Plug body for a sensor, which also shows its LEDs. Positions are from the inner face of its steel shell.

- Shell bores: 7.5 mm to 1.5; 8.8 mm to 4.5; widening to 9.4 mm at 5.6; 9.4 mm to 14, relieved round four light holes at 9.5; 9.6 mm from 14.5 to the end at 21.5. The end face is flat from 9.8 to 10.6 mm diameter.
- An O-ring, 7 x 1, seals it in the 8.8 mm bore.
- IEC 61076-2-101, A-coded male: cup 8.2 mm, floor at 15, mouth at 24.5. Four pins of 1.0 to 1.025 mm sit on a 5 mm circle, at 45° to a key 1.2 mm wide that reaches in to radius 3.2.
- Pins enter from the inner end, as their tails are thicker, and must sit tight.
- A board tongue, 3.6 x 1.6 mm, carries the LEDs in to 11.5.
- -30 to +85 °C; 50,000 a year.

The light has to leave sideways, so the insert is unfilled, translucent PA6, moulded in one piece.

Its body is 9.5 mm across: 0.1 mm tight in the 9.4 mm bore, but 0.05 mm clear a side in the 9.6 mm bore. The grip therefore falls on the thick part, and the cup, with walls of 0.6 to 0.7 mm, keeps its shape. The key thickens towards the floor, so its outer end lies at radius 4.65 mm at the mouth and reaches 4.73 mm at the root, just within the outside at 4.75 mm. From 4.7 mm at the mouth, the root would break through by 0.03 mm and leave only 0.02 mm clear there. A 7.3 mm nose gives the O-ring a gap of about 0.75 mm. The 10.6 mm collar stops against the shell.

A pocket, 5 mm across at its mouth, takes the tongue and ends 1.5 mm beyond it. That leaves a 2 mm floor for the pins. Their holes are 0.97 mm, held to +0.02 and -0.04, so every pin is 0.01 to 0.095 mm tight.

Moulding the pins in would trap their thick tails, so they are pressed in later. Tapered flutes along the pocket guide them to the holes. Cup and flutes have 0.5° of draft.

CAD program (OpenSCAD, mm):

```openscad
// Plug insert. Plug body and light guide in one; z = 0 is its inner end, 1 mm before the shell's inner face, so heights here are 1 mm more than the brief's positions. Flutes guide the pins to their press seats in the floor.

$fn = 96;
eps = 0.01;

LENGTH = 70;
DRAFT_ANGLE = 0.75;
DRAFT = tan(DRAFT_ANGLE);
PRESS = 0.1;                    // plastic in steel, on the diameter
LEAD_IN_L = 0.5;
RING_GAP = 0.75;                // height of a ring's room
RING_ROOM = 1.5;                // length of a ring's room
RING_LEAD_L = 1.1;
BARREL_L = 40;
NECK_L = 15;
FLANGE_T = 6.5;
PLUG_SEAT_D = 9.4;
THROAT_L = 1.5;
PLUG_SEAL_L = 3;
CAP_OUT = 12;
ROOT_R = 0.25;
COLLAR_D = 10.6;
COLLAR_EDGE_R = 0.4;
CUP_D = 8.2;                    // at half depth
CUP_DEPTH = 9.5;
CUP_DRAFT_ANGLE = 0.5;
KEY_W = 1.2;                    // at the cup's mouth
KEY_R = 3.2;                    // at the cup's mouth
KEY_END_R = 4.65;               // at the cup's mouth; keeps the thicker root inside the wall
PINS = 4;
PIN_D = 1;
PIN_CIRCLE = 5;
PIN_PRESS = 0.03;               // a pin in the plug's floor, on the diameter
PLUG_FLOOR = 2;
POCKET_D = 5;
NOSE_D = 7.3;                   // carries the O-ring
NOSE_OUT = 1;                   // stands proud of the shell
PLUG_SEAL_D = NOSE_D + 2 * RING_GAP;
NOSE_L = NOSE_OUT + THROAT_L + RING_ROOM;
BARREL_END = CAP_OUT + BARREL_L;
SHELL_AT = BARREL_END - FLANGE_T;
INSERT_AT = SHELL_AT - NOSE_OUT;
CUP_FLOOR_AT = LENGTH - CUP_DEPTH;
COLLAR_L = LENGTH - BARREL_END - NECK_L;
INSERT_L = LENGTH - INSERT_AT;
PIN_IN = CUP_FLOOR_AT - INSERT_AT;   // length of a pin that lies in the insert
PIN_PLACES = [for (k = [0 : PINS - 1]) let (a = 225 + k * 360 / PINS) PIN_CIRCLE / 2 * [cos(a), sin(a)]];

seat_d = PLUG_SEAT_D + PRESS;
stem_d = PLUG_SEAL_D - PRESS;
collar = INSERT_L - COLLAR_L;
flare = tan(CUP_DRAFT_ANGLE) * CUP_DEPTH;
seat = NOSE_OUT + THROAT_L + PLUG_SEAL_L + RING_LEAD_L;
under = PIN_IN - PLUG_FLOOR;

// The arc of radius r that rounds corner b, on the way from a to c.
function fillet(a, b, c, r, steps = 16) =
    let (
        u = (a - b) / norm(a - b),
        v = (c - b) / norm(c - b),
        half = acos(u * v) / 2,
        centre = b + (u + v) / norm(u + v) * r / sin(half),
        start = b + u * r / tan(half) - centre,
        end = b + v * r / tan(half) - centre,
        from = atan2(start[1], start[0]),
        turn = sign(cross(start, end)) * (180 - 2 * half)
    )
    [for (i = [0 : steps]) let (t = from + turn * i / steps) centre + r * [cos(t), sin(t)]];

module body() {
    nose_end = [NOSE_D / 2 - DRAFT * NOSE_L, 0];
    nose_root = [NOSE_D / 2, NOSE_L];
    shoulder = [stem_d / 2, NOSE_L];
    collar_low = [COLLAR_D / 2, collar];
    collar_top = [COLLAR_D / 2 - DRAFT * COLLAR_L, INSERT_L];
    cup_mouth = [(CUP_D + flare) / 2, INSERT_L];
    cup_root = [(CUP_D - flare) / 2, PIN_IN];
    cup_centre = [0, PIN_IN];

    rotate_extrude()
        polygon(concat(
            [[POCKET_D / 2, 0], nose_end],
            fillet(nose_end, nose_root, shoulder, ROOT_R),
            [
                shoulder,
                [stem_d / 2, seat - RING_LEAD_L],
                [seat_d / 2, seat + LEAD_IN_L],
                [seat_d / 2, collar],
                collar_low
            ],
            fillet(collar_low, collar_top, cup_mouth, COLLAR_EDGE_R),
            [cup_mouth],
            fillet(cup_mouth, cup_root, cup_centre, ROOT_R),
            [
                cup_centre,
                [0, under],
                [POCKET_D / 2 - DRAFT * under, under]
            ]
        ));
}

// Rounded key on the cup's wall, thicker towards the floor.
module key() {
    key_l = CUP_DEPTH - LEAD_IN_L + eps;
    hull()
        for (y = [KEY_R + KEY_W / 2, KEY_END_R - KEY_W / 2])
            translate([0, -y, PIN_IN - eps])
                cylinder(h = key_l, r1 = KEY_W / 2 + key_l * tan(CUP_DRAFT_ANGLE), r2 = KEY_W / 2);
}

// Flute up to the floor, and the press seat through it.
module pin_cut() {
    flute_l = under + eps;
    translate([0, 0, under])
        mirror([0, 0, 1])
            cylinder(h = flute_l, r1 = PIN_D / 2, r2 = PIN_D / 2 + flute_l * tan(CUP_DRAFT_ANGLE));
    translate([0, 0, -eps])
        cylinder(h = PIN_IN + 2 * eps, d = PIN_D - PIN_PRESS);
}

difference() {
    union() {
        body();
        key();
    }
    for (p = PIN_PLACES)
        translate(p)
            pin_cut();
}
```
